A prosthetic leg clamps onto this connector, which stands in an aluminium ankle housing. Measure from the centre of the housing's top, z up and x toward the toes.

- Leg side: four M8 set screws press on four faces leaning 15°. The standard shape is 12.5 mm high, 20.2 mm over its corners and 13.6 mm across the neck.
- Housing bores: 20.5 mm from z = 0 to −14, then 21 mm to a downward-facing seat at −39. Coating closes both by 0.025 mm.
- Below the seat there is a round space of 26.4 mm diameter, with a flat wall at x = −11. It is open below.
- Two M6 screws come from behind at z = −21 and −33. Their tips reach x = 8, and each pulls about 8 kN. They need a long free length.
- The set screws pull upward with 10 kN. Body weight adds 184 N m, and a stumble twice that.
- The faces must stay square to the foot.
- Sea water gets in everywhere.
- Yearly need: 600.

Set screws scar the faces, so a coating wouldn't last in sea water. Bare titanium doesn't pit there. I estimate 320 MPa at the neck in walking and 420 MPa in a stumble, still to be tested. Grade 2 yields at about 275 MPa, so the bar must be Ti-6Al-4V, at 830 MPa.

The piece is turned, then its faces, flat and cross holes are milled. It goes in from below, and a 26 × 3 mm head takes the upward pull.

The upper land is 20.525 mm, a press fit in the coated bore. The lower is 20.95 mm and slides, so only one land has to be pressed. Both are ground, together with the flat on the head, which runs 0.1 mm from the housing's wall and sets the faces square.

The screws pass through 6.6 mm holes in the rear half and thread into the front half from x = 0. That gives them their free length and 8 mm of thread.

CAD program (build123d, mm):

```python
"""Pyramid."""

from math import cos, radians, sin, sqrt, tan
from build123d import *

PYRAMID_D, PYRAMID_H, PYRAMID_CHAMFER = 20.2, 12.5, 1
FACE_LEAN, NECK_AF, NECK_R, NECK_Z = 15, 13.6, 3.2, 3.7
PYRAMID_BORE, BORE_CHAMFER = 8, 0.3
BORE_DEPTH, DRILL_POINT = 7, 140
UPPER_BORE = 20.5
LOWER_BORE = 21
STEM_FIT, STEM_PLAY = 0.025, 0.05  # before anodising, which closes each bore by 0.025
STEM_LEAD, LOWER_LAND_Z = 15, -16
SHOULDER_Z = -39
HEAD_D = 26
HEAD_T = 3
FLAT_PLAY = 0.1
RELIEF_R, RELIEF_DEPTH = 0.8, 0.5
THREAD_X, STEM_HOLE = 0, 6.6  # both M6 screws pass clear through the stem's rear half and are threaded into its front half, which gives them their long free length
WEB_X = -11
LEAD_IN = 0.3
SCREW_D = 6
SCREW_Z = (-21, -33)
UPPER_D, LOWER_D = UPPER_BORE + STEM_FIT, LOWER_BORE - STEM_PLAY
HEAD_Z = SHOULDER_Z - HEAD_T
FLAT_X = WEB_X + FLAT_PLAY
SCREWS = [(0, z) for z in SCREW_Z]


def face_cut():
    """What goes for one face of the pyramid and its neck, in a plane through the axis."""
    centre, top = NECK_AF / 2 + NECK_R, PYRAMID_H + PYRAMID_CHAMFER
    touch = (centre - NECK_R * cos(radians(FACE_LEAN)), NECK_Z + NECK_R * sin(radians(FACE_LEAN)))
    lip = touch[0] + (top - touch[1]) * tan(radians(FACE_LEAN))
    with BuildSketch(Plane.XZ) as cut:
        with BuildLine():
            ThreePointArc(touch, (NECK_AF / 2, NECK_Z), (centre, NECK_Z - NECK_R))
            Polyline((centre, NECK_Z - NECK_R), (PYRAMID_D, NECK_Z - NECK_R), (PYRAMID_D, top), (lip, top), touch)
        make_face()
    return cut.sketch


r, land, stem, head, bore = PYRAMID_D / 2, UPPER_D / 2, LOWER_D / 2, HEAD_D / 2, PYRAMID_BORE / 2
lead = tan(radians(STEM_LEAD))
bore_z, relief = PYRAMID_H - BORE_DEPTH, stem - RELIEF_DEPTH + RELIEF_R
stem_end = (stem, SHOULDER_Z + RELIEF_R + sqrt(RELIEF_R ** 2 - (relief - stem) ** 2))
with BuildPart() as pyramid:
    with BuildSketch(Plane.XZ):
        with BuildLine():
            Polyline(stem_end, (stem, LOWER_LAND_Z), (land, LOWER_LAND_Z + (stem - land) / lead), (land, (r - land) / lead), (r, 0),
                     (r, PYRAMID_H - PYRAMID_CHAMFER), (r - PYRAMID_CHAMFER, PYRAMID_H),
                     (bore + BORE_CHAMFER, PYRAMID_H), (bore, PYRAMID_H - BORE_CHAMFER),
                     (bore, bore_z), (0, bore_z - bore / tan(radians(DRILL_POINT / 2))),
                     (0, HEAD_Z), (head - LEAD_IN, HEAD_Z), (head, HEAD_Z + LEAD_IN),
                     (head, SHOULDER_Z - LEAD_IN), (head - LEAD_IN, SHOULDER_Z), (relief, SHOULDER_Z))
            ThreePointArc((relief, SHOULDER_Z), (stem - RELIEF_DEPTH, SHOULDER_Z + RELIEF_R), stem_end)
        make_face()
    revolve(axis=Axis.Z)
    for angle in (0, 90, 180, 270):
        extrude(Rot(0, 0, angle) * face_cut(), amount=PYRAMID_D, both=True, mode=Mode.SUBTRACT)
    split(bisect_by=Plane.YZ.offset(FLAT_X), keep=Keep.TOP)
    with BuildSketch(Plane.XZ), Locations((FLAT_X, SHOULDER_Z)):  # the flat's lead-in
        Polygon((-LEAD_IN, LEAD_IN), (-LEAD_IN, -2 * LEAD_IN), (LEAD_IN, 0), (LEAD_IN, LEAD_IN), align=None)
    extrude(amount=head, both=True, mode=Mode.SUBTRACT)
    with Locations(Plane.YZ), Locations(*SCREWS):
        Hole(SCREW_D / 2)
    with BuildSketch(Plane.YZ.offset(THREAD_X)), Locations(*SCREWS):
        Circle(STEM_HOLE / 2)
    extrude(amount=-LOWER_D, mode=Mode.SUBTRACT)

result = pyramid.part
```
